Two struts hold the upper wing of a toy biplane above the lower one. The upper wing must come off by hand for a change of cells, yet stay on when a child picks the model up by it.

Heights are in mm from the lower wing's top face, lengths from the middle of the slots.
- Lower wing: slot 11 long fore and aft, 2.7 wide, 2.5 deep. This end stays put for good.
- Upper wing: underside at 22, 2.5 thick, with a slot of the same length and width straight above.
- The lower wing reaches 14.5 behind the middle; stay on it.
- Model weight to lift: 1.3 N over both struts.
- Downward load from a hand: up to 13 N a strut.
- Slots may vary by 0.1 in length.
- No separate fasteners to lose.
- 2,000 a year.

One end is permanent and the other must let go, so the ends differ. The lower tab is plain, 10.8 mm long, and glued. The upper one is split into two prongs that spring against the slot's ends.

I laser-cut the strut from 2.5 mm MDF, which fits the 2.7 mm slots. The prong heads measure 11.3 mm across, 0.3 more than the slot, so some grip remains if slot and prongs are each 0.1 mm off. Each prong tapers from 2.7 mm at its root to a neck of about 1.4 mm. A relief 2.5 mm wide and 6.1 mm deep beside it, and a central notch 9.3 mm deep, both measured from the shoulders, let it bend instead of crushing. I estimate 3 N of hold per strut, against 0.65 N of weight; this needs a test.

The hand's 13 N goes into the shoulders outside the reliefs, not into the prongs. The body is 27 mm long, so it stays on the wing. A star opening decorates it.

The part in CadQuery (millimetres):

```python
"""Strut, lying flat as cut: x runs along the slots from their middle, y up from the lower wing's top face, z through the sheet."""

import math
import cadquery as cq

T = 2.5                      # thickness of strut and wings; the wings' slots are cut 0.2 wider
PLAY = 0.2                   # glue gap of the lower tab: twice the laser's scatter
LEAD_IN = 0.4                # chamfer on tabs
STRUT_SLOT_L = 11
BRIDGE_W = 0.6
STUB = 0.2
WING_GAP = 22
CORNER_R = 1
STRUT_L = 27
STAR_R, STAR_INNER_R, STAR_H = 5.2, 2, 6.3
NOTCH_DEPTH = 9.3            # between the two prongs of the upper tab
RELIEF_W, RELIEF_DEPTH = 2.5, 6.1        # a relief beside each prong lets it spring
PRONG_ROOT, PRONG_NECK = 2.7, 1.3        # each prong tapers from the relief's foot to a rounded neck under its head
PRONG_LAND = 0.3             # of the head, which alone bears on the slot's end
PRONG_RAMP = 0.8             # length of the head's lead-in, shallow so that it doesn't lock
PRONG_GRIP = 0.3             # across both heads, over the upper wing's slot: more than both cuts scatter


def tab(slot, length, root, way):
    """The tab for a slot of that length, with lead-ins, standing up (way 1) or down (-1) from the edge at height root."""
    half = (slot - PLAY) / 2
    side = [(half, -1), (half, length - LEAD_IN), (half - LEAD_IN, length)]
    return [(way * x, root + way * y) for x, y in side + [(-x, y) for x, y in reversed(side)]]


def prong_reliefs(notch, prongs):
    """The cuts that free a strut's two prongs from its shoulders and leave each a tapered leaf under a head."""
    inside, outside, head = notch / 2, notch / 2 + PRONG_ROOT, prongs / 2
    foot, tip = WING_GAP - RELIEF_DEPTH, WING_GAP + T
    ends = (outside + RELIEF_W, foot + RELIEF_W / 2), (outside, foot + RELIEF_W / 2)
    outer = (
        cq.Workplane("XY")
        .polyline([ends[1], (outside, WING_GAP), (head, tip - PRONG_RAMP - PRONG_LAND), (head, tip - PRONG_RAMP),
                   (head - LEAD_IN, tip), (outside + RELIEF_W, tip), ends[0]])
        .threePointArc((outside + RELIEF_W / 2, foot), ends[1])
        .close()
        .extrude(T)
        .edges("|Z").edges(cq.selectors.NearestToPointSelector((outside, WING_GAP, T / 2)))
        .fillet(CORNER_R)
    )
    inner = (
        cq.Workplane("XY")
        .polyline([(inside, foot), (outside - PRONG_NECK, WING_GAP), (inside, WING_GAP + CORNER_R)])
        .close()
        .extrude(T)
        .edges("|Z and >X")
        .fillet(CORNER_R)
    )
    return outer.union(inner).mirror("YZ", union=True)


star = []
for k in range(10):
    r = STAR_INNER_R if k % 2 else STAR_R
    angle = math.radians(36 * k)
    star.append((-r * math.sin(angle), STAR_H + r * math.cos(angle)))
prongs = STRUT_SLOT_L + PRONG_GRIP  # across both, before the wing goes on
notch = STRUT_SLOT_L / 3
reliefs = prong_reliefs(notch, prongs)
strut = (
    cq.Workplane("XY")
    .box(STRUT_L, WING_GAP, T, centered=(True, False, False))
    .pushPoints([(-STRUT_L / 2, WING_GAP / 2), (STRUT_L / 2, WING_GAP / 2)])
    .rect(2 * STUB, BRIDGE_W)
    .extrude(T)
    .polyline(tab(prongs + PLAY, T, WING_GAP, 1)).close()
    .extrude(T)
    .pushPoints([(0, WING_GAP)])
    .rect(notch, 2 * NOTCH_DEPTH)
    .cutThruAll()
    .cut(reliefs)
    .polyline(tab(STRUT_SLOT_L, T, 0, -1)).close()
    .extrude(T)
    .polyline(star).close()
    .cutThruAll()
)

result = strut
```
